Four of these rings, side by side, cover each half of a pool robot's roller and scrub floor and walls at 139 rpm. They sit on a hexagonal tube, 40 mm across flats, between two 52 mm flanges 112.1 mm apart. One flat of the tube has a groove along its length: the mouth is 5.4 mm wide between lips 1.5 mm thick, and behind them it opens to 8.6 mm wide and 2.4 mm deep. The floor lies 42.5 mm from the axis and the nearest fixed wall 45.5 mm. If the roller jams, 0.9 N m acts on each half. Owners replace worn rings by hand, without removing the roller. The water is chlorinated or salt and carries sand. With eight in each robot, the yearly number is 160,000.

To come off with the roller in place, the ring must open. It is split along one side, and both edges end in a hook for the tube's groove. Each hook is 3.3 mm wide at its barb. The first enters the 5.4 mm mouth alone and then fills 2 mm of it, which leaves 3.4 mm for the second. Seated, each barb lies 1.3 mm under its lip.

TPE bends enough for that and is injection moulded in one shot, fins and all. The hexagonal bore takes the torque, so the hooks only hold the skin down. The body is 52 mm across, flush with the flanges, and 2.9 mm thick at the tube's corners.

Twenty-four fins reach 42.5 mm, just to the floor. They taper from 1.6 to 1 mm, which makes the tips the softest part. The split falls midway between two fins. Each fin stops 1.2 mm short of the ring's end, so neighbouring rings' fins bend separately.

The part in CadQuery (millimetres):

```python
"""Fin ring. Four of them make the skin of a roller half, and leave the slits in its fins. Each wraps round the tube and hooks into its groove,
so that the owner changes it with the roller in place."""

import math

import cadquery as cq

FIN_R, FINS, SKIN_R, FIN_SLIT, FIN_RINGS = 42.5, 24, 26, 1.2, 4
FIN_ROOT, FIN_TIP = 1.6, 1
TUBE_AF, TUBE_WALL = 40, 1.5
GROOVE_MOUTH, GROOVE_ROOM, GROOVE_HIGH, SKIN_SPLIT = 5.4, 8.6, 2.4, 1.4  # the tube's groove, in which both edges of a fin ring are hooked
ROLLER_IN, ROLLER_OUT, END_FLANGE = 3.9, 121, 2.5
TUBE_LONG = ROLLER_OUT - ROLLER_IN - 2 * END_FLANGE
RING_LONG = TUBE_LONG / FIN_RINGS

fin = (
    cq.Workplane("XY")
    .polyline([(SKIN_R - 1, -FIN_ROOT / 2), (FIN_R, -FIN_TIP / 2), (FIN_R, FIN_TIP / 2), (SKIN_R - 1, FIN_ROOT / 2)])
    .close()
    .extrude(RING_LONG - FIN_SLIT)
)
top, under, neck, barb = TUBE_AF / 2, TUBE_AF / 2 - TUBE_WALL, GROOVE_MOUTH / 2, GROOVE_ROOM / 2 - 0.3
hook = [(neck, top + 1), (neck, under), (barb, under), (barb, under - 0.9), (neck, under - GROOVE_HIGH + 0.3)]
hooks = cq.Workplane("XY").polyline(hook[::-1] + [(-x, y) for x, y in hook]).close().extrude(RING_LONG)
split = cq.Workplane("XY").box(SKIN_SPLIT, SKIN_R + 1, RING_LONG, centered=(True, False, False))

ring = (
    cq.Workplane("XY")
    .circle(SKIN_R)
    .polygon(6, TUBE_AF / math.cos(math.pi / 6))
    .extrude(RING_LONG)
    .union(hooks)
    .cut(split)
)
for k in range(FINS):
    ring = ring.union(fin.rotate((0, 0, 0), (0, 0, 1), (180 + 360 * k) / FINS))

result = ring
```
